This is the ungapped half of a transformer's magnetic core, to IEC 63093-6, size ETD39. 200,000 a year.

It slides into a bobbin from one end and meets the other half at mid-coil. That half has outer legs of the same section and a centre leg ground 1.0 mm short, so the outer legs alone touch. From the coil's axis and mid-length:

- bore 13.0 mm in diameter
- flanges 29.0 in diameter, ending at 14.1
- bobbin seats 6.35 above the axis on one side
- at most 20.2 long, with tape to be wound round its back

The coil has 40 turns and 320 µH, and the current may reach 3.5 A at 100 kHz. Keep flux density below 0.3 T at every section. The half may be pushed by hand with 100 N. Service temperature reaches 130 °C.

At 100 kHz the core must be a poor conductor, so it is manganese-zinc ferrite, pressed along the legs and fired. Pressing allows no undercuts, and every section here runs straight.

The flux limit asks for 320 µH × 3.5 A / (40 × 0.3 T) = 93 mm². The round centre leg, 12.5 mm across, has 123. The outer legs have 118.5 together, and the back, 5.2 thick, 130 over its two sides. The worst is 0.24 T, in the outer legs.

The centre leg leaves 0.25 mm all round in the bore. The outer legs are hollowed to a 30.1 circle, which clears the flanges by 0.55. The window is 14.6 deep, 0.5 more than the bobbin's end. At 12.5 thick, the half passes 0.1 under the seats.

Overall it is 39.1 x 19.8. Long edges are rounded 0.4 and the back's edges 0.2, so that they do not chip or cut the tape. All three leg ends are level and ground.

CAD program (CadQuery, mm):

```python
"""Flat core. Z is the coil's axis, from the back's outer face at 0 to mid-coil at 19.8."""

import cadquery as cq

CORE_W, CORE_L, CORE_T, CORE_R = 39.1, 19.8, 12.5, 0.4
WINDOW_D, WINDOW_W = 30.1, 29.3  # across the outer legs' hollows, and between their edges
LEG_D, WINDOW_L = 12.5, 14.6  # centre leg and depth of the window

core = (
    cq.Workplane("XY")
    .rect(CORE_W, CORE_T)
    .extrude(CORE_L - WINDOW_L)
    .edges("|Z")
    .fillet(CORE_R)
    .faces("<Z")
    .edges()
    .fillet(CORE_R / 2)
)

top = cq.Workplane("XY").workplane(offset=CORE_L - WINDOW_L)
hollow = top.circle(WINDOW_D / 2).extrude(WINDOW_L)
legs = (
    top.rarray((CORE_W + WINDOW_W) / 2, 1, 2, 1)
    .rect((CORE_W - WINDOW_W) / 2, CORE_T)
    .extrude(WINDOW_L)
    .edges("|Z")
    .fillet(CORE_R)
    .cut(hollow)
)
centre_leg = top.circle(LEG_D / 2).extrude(WINDOW_L)

result = core.union(legs).union(centre_leg)
```
